Elbow link of a small robot arm: it swings between the lower arm's cheeks and carries the forearm's roll drive. 400 a year; oil mist.

Datum: roll axis, x forward, z up. Bend axis: along y at x 0, z -30.
- Cheeks: inner faces y ±57.
- Bend reducer: output face y 40, hub Ø46, body Ø58 outside it; eight M6 on Ø34, 3 mm dowel at x -18. Peak 57 N m.
- Opposite: bearing 40 x 52 x 7, y -46 to -53, on a pivot whose 32 mm bore brings the cables. The reducer locates the joint.
- Roll reducer: face x 54, pilot Ø64, six M4 on Ø54, dowel at y 27. Forearm starts at x 71.5.
- Roll motor: 40 square, y -4.5, z -58.7, reaching back to x -51; its plate bears at x 25 on two M4, 54 apart. Fitted from behind.
- Top: two M6 for valves, 54 apart.
- The rear top edge passes a web 102 from the bend axis. The forearm bends from 50° below square with the lower arm to 195° above it.
- Cable stay: inside, on two M4 spacers at y ±14.5, z 25.1, seat x 46.
- Zeroing: a 3 mm pin from the bearing-side cheek at x 30, z -30; a key 4 wide across to the forearm, on the +y side at z 0.

This is a closed box with seats on five sides, and 400 a year doesn't repay a die, so I sand-cast it in A356 with a core, treat it to T6 and mill the seats. Walls are 5 mm, with 1° of draft.

It is 109 mm wide, 2.5 mm clear of each cheek. On the drive side a 6 mm wall takes the reducer's output, with the M6 heads inside. They hold 8 x 8 kN x 0.15 x 17 mm = 163 N m against 57. The opposite bearing slides in its seat with 0.5 mm of end float, so it doesn't fight the reducer.

In front, a 10 mm bulkhead carries the roll reducer inside a Ø105 collar that ends 1 mm short of the forearm. Two posts hold the motor plate. The back is open, with four M4 for a cover, so the motor goes in there and the cables can be reached.

The rear top edge is rounded at R14. It swings at about R100 and clears the web by 2 mm.

Valves on the top don't clear it. The bosses end 89 mm from the bend axis, which leaves 13 mm at most, and on the rear boss even an M6 screw head swings at R104 and strikes. With anything fitted there, the controller must stop the bend at 130° instead of 195°, and nothing may reach back past the rear boss. No other place on the top cures this: all of it passes the web by 195°, and even the bare skin, 84.5 mm from the bend axis at the crown, leaves only 17.5.

So the brief's valves on the top and its full travel can't both be had, and the lead engineer must choose: valves on the top and the bend stopped at 130°, or valves underneath and all 195°. The underside lies 58 mm from the bend axis. On bosses 8 mm high, and within 34 mm of the axis to front and rear, valves there could be √(100² - 34²) - 58 - 8 = 28 mm tall and still swing inside R100. Until that is settled the bosses stay on the top, where the brief asks for them.

The part in CadQuery (millimetres):

```python
"""Elbow housing. J3 is the bend joint, J4 the roll joint."""

import math
import cadquery as cq

ELBOW_OFFSET = 30
DRAFT = 1
LEAD_IN, SKIM = 0.5, 1.6  # skim: how far a spot face lies under the cast skin
SLIDE_FIT, END_FLOAT = 0.02, 0.5  # a floating bearing's play in its H7 seat, and along it
PITCH = {4: 0.7, 6: 1}
CLEAR = {4: 4.5, 6: 6.6}
SCREW_HEAD = {6: (10, 6, 5)}  # ISO 4762: across, high, key
BEARING = {"6808": (40, 52, 7, 43.8)}  # bore, outside, width, over the inner ring
DOWEL_D = 3
KNOCK_OUT = 2.5  # in a thin wall a dowel's seat runs on at this size, so that the dowel stands on a shoulder and can be driven out
ZERO_PIN = 3
ZERO_KEY = (4, 7, 49.5)
ZERO_R = {"J3": 30}
PROBE_D = 8  # a reamed hole on the joint's axis, from which a link's second side is set up


def ring_of(count, across, first=0, about=(0, 0)):
    """Evenly spaced points on a bolt circle."""
    turns = [math.radians(first + 360 * k / count) for k in range(count)]
    return [(about[0] + across / 2 * math.cos(a), about[1] + across / 2 * math.sin(a)) for a in turns]


def both(points):
    """The points with their mirror images."""
    return [(way * x, y) for x, y in points for way in (1, -1)]


J3_BODY, J3_DROP, J3_HUB = 58, 23, 46
J3_OUT_SCREWS, J3_OUT_SIZE, J3_OUT_CIRCLE, J3_PIN_CIRCLE = 8, 6, 34, 36
HUB_PROUD = 2
J4_RING, J4_RING_SIZE, J4_RING_COUNT, J4_RING_CIRCLE = 64, 4, 6, 54
RECESS = 2
PLATE_THICK = 4
PLATE_SPAN = 54
BELT_PITCH = 3
MOTOR_TEETH = 20
BELT = {"J4": (44, 216, 6)}


def belt_centres(joint):
    """The centre distance that the joint's stock belt gives."""
    teeth, length, _ = BELT[joint]
    straight = length - (teeth + MOTOR_TEETH) * BELT_PITCH / 2
    return (straight + math.sqrt(straight**2 - 2 * ((teeth - MOTOR_TEETH) * BELT_PITCH / math.pi) ** 2)) / 4


CHEEK_FLOOR = 63
J3_WALL_Y = 34
PIVOT_SEAT_Y = -46
ELBOW_R, ELBOW_BOTTOM, ELBOW_X, ELBOW_CORNER, ELBOW_WALL = 54.5, -88, (-61, 50), 18, 5
ELBOW_EDGE = 14  # front and rear; the rear edge passes the lower arm's web with 2 of room, as two cast faces need
COLLAR_R = 52.5
COLLAR_END = 70.5
COLLAR_BORE = 88
COLLAR_STEP = 1
BOSS_X, BOSS_D, BOSS_TOP = (-37, 17), 14, 59
BOSSES = [(x, 0) for x in BOSS_X]
LID_R, LID_BOTTOM, LID_LAND, LID_SCREWS = 44, -77, 5.5, both([(27, 25), (14, -71.5)])
BULKHEAD_X, J4_SEAT_X, J4_MOTOR_FACE, J4_MOTOR_Y = 44, 54, 21, -4.5
J4_MOTOR_Z = -math.sqrt(belt_centres("J4") ** 2 - J4_MOTOR_Y**2)
J4_POSTS = [(J4_MOTOR_Y + way * PLATE_SPAN / 2, J4_MOTOR_Z) for way in (1, -1)]
ELBOW_STAY_FOOT = BULKHEAD_X + 2
ELBOW_STAY_POSTS = [ring_of(1, 58, a)[0] for a in (60, 120)]
J3_CENTRE = (0, -ELBOW_OFFSET)


def spot(axis, point, level):
    """A point of a machined side, in the piece's coordinates."""
    u, v = point
    return cq.Vector(*{"X": (level, u, v), "Y": (u, level, v), "Z": (u, v, level)}[axis])


def side(axis, level):
    """The sketch plane across an axis: (y, z) across X, (x, z) across Y, (x, y) across Z."""
    return cq.Workplane({"X": "YZ", "Y": "XZ", "Z": "XY"}[axis], origin=spot(axis, (0, 0), level))


def rod(d, axis, start, end, points=((0, 0),)):
    reach = start - end if axis == "Y" else end - start  # the XZ plane faces -y
    return side(axis, start).pushPoints(points).circle(d / 2).extrude(reach)


def machine(body, cuts):
    """Takes the seats, bores and holes out of the piece."""
    for kind, _, axis, points, d, start, end in cuts:
        way = 1 if end > start else -1
        body = body.cut(rod(d, axis, start, end, points))
        if kind == "seat":
            for point in points:
                mouth, inward = spot(axis, point, start), spot(axis, (0, 0), way)
                body = body.cut(cq.Workplane(obj=cq.Solid.makeCone(d / 2 + LEAD_IN, d / 2, LEAD_IN, mouth, inward)))
        if kind == "pin":
            body = body.cut(rod(d - 0.2, axis, start, end + way * 0.6, points))
        if kind == "tap":
            body = body.cut(rod(d - PITCH[d], axis, start, end + way * 2 * PITCH[d], points))
    return body


def arch(back, front, r, bottom, corner, draft=0):
    """A half round on two sides and a bottom."""
    lean = math.radians(draft)
    y, z = r * math.cos(lean), -r * math.sin(lean)
    foot = r / math.cos(lean) + bottom * math.tan(lean)
    return (
        side("X", back)
        .moveTo(y, z)
        .threePointArc((0, r), (-y, z))
        .lineTo(-foot, bottom)
        .lineTo(foot, bottom)
        .close()
        .extrude(front - back)
        .edges("|X")
        .edges("<Z")
        .fillet(corner)
    )


def elbow_form(inset, back, front, back_edge, front_edge):
    lean = 100 * math.tan(math.radians(DRAFT))
    ahead = (
        cq.Workplane("XZ")
        .polyline([(front - lean, -100), (front + 20, -100), (front + 20, 100), (front + lean, 100)])
        .close()
        .extrude(100, both=True)
    )
    return (
        arch(back, front + 5, ELBOW_R - inset, ELBOW_BOTTOM + inset, ELBOW_CORNER - inset, DRAFT)
        .cut(ahead)
        .faces(">X")
        .edges()
        .fillet(front_edge)
        .faces("<X")
        .edges()
        .fillet(back_edge)
    )


def elbow_skin():
    bosses = side("Z", ELBOW_R - 5).pushPoints(BOSSES).circle((BOSS_D + 0.5) / 2).extrude(BOSS_TOP - ELBOW_R + 5, taper=2)
    boss_feet = cq.selectors.BoxSelector((-46, -9, ELBOW_R - 1.5), (26, 9, ELBOW_R + 0.5))
    return (
        elbow_form(0, ELBOW_X[0] - 2, ELBOW_X[1], ELBOW_EDGE, ELBOW_EDGE)
        .union(rod(2 * COLLAR_R, "X", 30, COLLAR_END))
        .union(rod(2 * (COLLAR_R + COLLAR_STEP), "X", 30, ELBOW_X[1] + 1.5))
        .union(bosses)
        .edges(boss_feet)
        .fillet(2)
        .cut(side("X", ELBOW_X[0]).rect(200, 200).extrude(-10))
    )


def lid_opening(back, front, blend=3):
    """An opening less the screw bosses that stand in its edge."""
    outline = (
        arch(back, front, LID_R - LID_LAND, LID_BOTTOM + LID_LAND, 14 - LID_LAND / 2)
        .cut(rod(11, "X", back, front, LID_SCREWS))
        .faces("<X")
        .wires()
        .val()
    )
    blended = outline.offset2D(-blend)[0].offset2D(blend)[0]
    return cq.Workplane(obj=cq.Solid.extrudeLinear(blended, [], cq.Vector(front - back, 0, 0)))


def elbow_room():
    reducer_wall = rod(70, "Y", ELBOW_R, J3_WALL_Y - SKIM, [J3_CENTRE]).faces("<Y").edges().fillet(3)
    collar_bore = rod(COLLAR_BORE, "X", COLLAR_END + 5, J4_SEAT_X + RECESS).faces("<X").edges().fillet(3)
    return (
        elbow_form(ELBOW_WALL, ELBOW_X[0] + 8, BULKHEAD_X, 4, 9)
        .cut(reducer_wall)
        .cut(rod(68, "Y", -ELBOW_R, PIVOT_SEAT_Y + 3, [J3_CENTRE]))
        .cut(rod(11, "X", ELBOW_X[1], J4_MOTOR_FACE + PLATE_THICK, J4_POSTS))
        .cut(rod(BOSS_D, "Z", ELBOW_R, ELBOW_R - 10, BOSSES))
        .union(lid_opening(ELBOW_X[0] - 8, ELBOW_X[0] + 12))
        .union(rod(44, "Y", -ELBOW_R - 1, -40, [J3_CENTRE]))
        .union(rod(38, "X", BULKHEAD_X - 2, COLLAR_END))
        .union(collar_bore)
    )


def elbow_pocket():
    return rod(J3_BODY - 3, "Y", ELBOW_R + 1, CHEEK_FLOOR - J3_DROP + 3.5, [J3_CENTRE])


def zero_notch():
    """For J4's zero key: from a collar's edge back along it, on the +y side."""
    wide, long, floor = ZERO_KEY
    return side("Y", floor).pushPoints([(COLLAR_END, 0)]).slot2D(2 * long, wide).extrude(floor - COLLAR_R - 1)


J3_FACE = CHEEK_FLOOR - J3_DROP
J3_DOWEL = ring_of(1, J3_PIN_CIRCLE, 180, J3_CENTRE)
PIVOT_D, PIVOT_FACE, PIVOT_FLOOR = BEARING["6808"][1], SKIM + 1 - ELBOW_R, PIVOT_SEAT_Y + END_FLOAT
J4_RING_SCREWS, J4_PIN = ring_of(J4_RING_COUNT, J4_RING_CIRCLE, 30), ring_of(1, J4_RING_CIRCLE)
# machined features: kind, name, axis, points, diameter, and the start and end along that axis
ELBOW_CUTS = [
    ("ream", "probing hole", "Y", [J3_CENTRE], PROBE_D, J3_WALL_Y, J3_FACE + 0.5),
    # The reducer locates the link, so the pivot bearing's outer ring slides in its seat and stays off the floor; beside it, the hole for the zero pin.
    ("bore", "bearing face", "Y", [J3_CENTRE], PIVOT_D + 14, -ELBOW_R, PIVOT_FACE),
    ("seat", "pivot bearing", "Y", [J3_CENTRE], PIVOT_D + SLIDE_FIT, PIVOT_FACE, PIVOT_FLOOR),
    ("bore", "cable way", "Y", [J3_CENTRE], PIVOT_D - 4, PIVOT_FLOOR, PIVOT_SEAT_Y + 4.5),
    ("pin", "zero pin", "Y", ring_of(1, 2 * ZERO_R["J3"], 0, J3_CENTRE), ZERO_PIN, PIVOT_FACE, PIVOT_FACE + 4),
    # Pocket, pilot and holes for a flat reducer's output.
    ("bore", "reducer pocket", "Y", [J3_CENTRE], J3_BODY + 1.5, ELBOW_R, J3_FACE + HUB_PROUD - 0.5),
    ("seat", "output pilot", "Y", [J3_CENTRE], J3_HUB, J3_FACE + HUB_PROUD - 0.5, J3_FACE),
    ("drill", "output screws", "Y", ring_of(J3_OUT_SCREWS, J3_OUT_CIRCLE, 180 / J3_OUT_SCREWS, J3_CENTRE), CLEAR[J3_OUT_SIZE], J3_FACE, J3_WALL_Y - 0.5),
    ("pin", "output dowel", "Y", J3_DOWEL, DOWEL_D, J3_FACE, J3_FACE - 4),
    ("drill", "dowel knock-out", "Y", J3_DOWEL, KNOCK_OUT, J3_FACE, J3_WALL_Y - 0.5),
    ("bore", "screw head face", "Y", [J3_CENTRE], J3_OUT_CIRCLE + SCREW_HEAD[J3_OUT_SIZE][0] + 1.5, J3_WALL_Y - SKIM - 0.5, J3_WALL_Y),
    ("seat", "J4 reducer pilot", "X", [(0, 0)], J4_RING, J4_SEAT_X + RECESS, J4_SEAT_X),
    ("bore", "pulley way", "X", [(0, 0)], 43, J4_SEAT_X, BULKHEAD_X - 1),
    ("drill", "J4 reducer screws", "X", J4_RING_SCREWS, CLEAR[J4_RING_SIZE], J4_SEAT_X, BULKHEAD_X),
    ("pin", "J4 dowel", "X", J4_PIN, DOWEL_D, J4_SEAT_X, J4_SEAT_X - 4),
    ("spot", "J4 screw heads", "X", J4_RING_SCREWS, 9, BULKHEAD_X - 1, BULKHEAD_X + 2),
    ("spot", "stay's spacers", "X", ELBOW_STAY_POSTS, 9, BULKHEAD_X - 1, ELBOW_STAY_FOOT),
    ("tap through", "stay's spacers", "X", ELBOW_STAY_POSTS, 4, J4_SEAT_X, ELBOW_STAY_FOOT - 0.5),
    ("tap", "motor plate", "X", J4_POSTS, 4, J4_MOTOR_FACE + PLATE_THICK, J4_MOTOR_FACE + PLATE_THICK + 9),
    ("tap through", "rear cover", "X", LID_SCREWS, 4, ELBOW_X[0], ELBOW_X[0] + 8.5),
    ("tap", "user bosses", "Z", BOSSES, 6, BOSS_TOP, BOSS_TOP - 9),
]

part = elbow_skin().cut(elbow_room()).cut(elbow_pocket()).cut(zero_notch())

result = machine(part, ELBOW_CUTS)
```
